Background: a worm shaft leaves its oil-filled bearing sleeve toward a belt pulley. This cap closes that end of the sleeve, holds the bearings in, and lets the shaft out dry. Datum: the sleeve's end face.

Requirements:
- Fit the sleeve's 80 mm bore. Six M6 threads, 15 deep, lie on a 92 mm circle, first at 30 degrees.
- A 0.5 mm shim lies between sleeve and cap.
- Press on a loose spacer ring, 80 outside and 69 inside, whose outer end is 21.5 inside the datum.
- Shaft 32 mm, 1000 rpm; shaft seal 32 × 47 × 7.
- The pulley begins 21 outside the datum, and screw heads must clear it.
- Worm thrust: 6.4 kN lasting, 13 kN peak.
- No oil may pass the bore either; the belt runs just outside.
- Quantity: 12 a year.

Thrust and concentricity settle this cap. It is turned from C45 bar, with the seal's seat cut in the same chucking as the spigot, so the seal sits true to the shaft.

The spigot is 79.85 mm and reaches 22 mm in, which with the shim meets the spacer. A groove 8 mm behind the flange takes a 2.5 mm O-ring for the bore. The shaft seal goes in from the oil side, in a 47 mm seat 8 mm deep, so its 7 mm body sits below the face that presses the spacer. Outside it the hole narrows to 34 mm, which backs the seal and clears the shaft by 1 mm.

The flange is 104 mm across and 12 mm thick. With the shim and 6 mm screw heads it ends 18.5 mm out, 2.5 mm short of the pulley. At peak thrust each of the six screws sees 13 / 6 = 2.2 kN, well below an M6 screw's preload.

The model, in CadQuery:

```python
"""Seal cap. z = 0 is the flange's underside, which the shim holds 0.5 outside the sleeve's end face; z points to the pulley."""

import cadquery as cq

EASY = 0.15
WORM_BEARING = (40, 80, 24.75, 19)
WORM_SEAL = (32, 47, 7)
CAP_D = 104
CAP_T = 12
CAP_L = 22
CAP_RING_Z = -8
CAP_BOLTS = (92, 6, 30)
CLEAR = {3: 3.6, 5: 5.5, 6: 6.6, 8: 9, 10: 11, 12: 13, 16: 17.5, 20: 22}
THIN_CORD = 2.5


def turned(profile):
    """Revolves (diameter, z) corners about z."""
    return (
        cq.Workplane("XZ")
        .polyline([(d / 2, z) for d, z in profile])
        .close()
        .revolve(360, (0, 0, 0), (0, 1, 0))
    )


def groove_section(face_d, z, cord):
    """Groove for an O-ring that is squeezed by a fifth."""
    floor, mouth = face_d - 1.6 * cord, face_d + 1
    return [(floor, z - 0.64 * cord), (mouth, z - 0.64 * cord), (mouth, z + 0.64 * cord), (floor, z + 0.64 * cord)]


CAP_FIT = WORM_BEARING[1] - EASY
SEAL_FLOOR = WORM_SEAL[2] + 1 - CAP_L
CAP_OUTSIDE = [(CAP_D - 2, CAP_T), (CAP_D, CAP_T - 1), (CAP_D, 0), (CAP_FIT, 0), (CAP_FIT, 2 - CAP_L), (CAP_FIT - 1.5, -CAP_L)]
CAP_GROOVE = groove_section(WORM_BEARING[1], CAP_RING_Z, THIN_CORD)
SEAL_CAP_SECTION = CAP_OUTSIDE + [(WORM_SEAL[1] + 1, -CAP_L), (WORM_SEAL[1], 1 - CAP_L), (WORM_SEAL[1], SEAL_FLOOR), (WORM_SEAL[0] + 2, SEAL_FLOOR), (WORM_SEAL[0] + 2, CAP_T)]

bolt_circle_d, bolt_count, first_bolt = CAP_BOLTS

result = (
    turned(SEAL_CAP_SECTION)
    .cut(turned(CAP_GROOVE))
    .faces(">Z")
    .workplane(origin=(0, 0, CAP_T))
    .polarArray(bolt_circle_d / 2, first_bolt, 360, bolt_count)
    .hole(CLEAR[6])
)
```
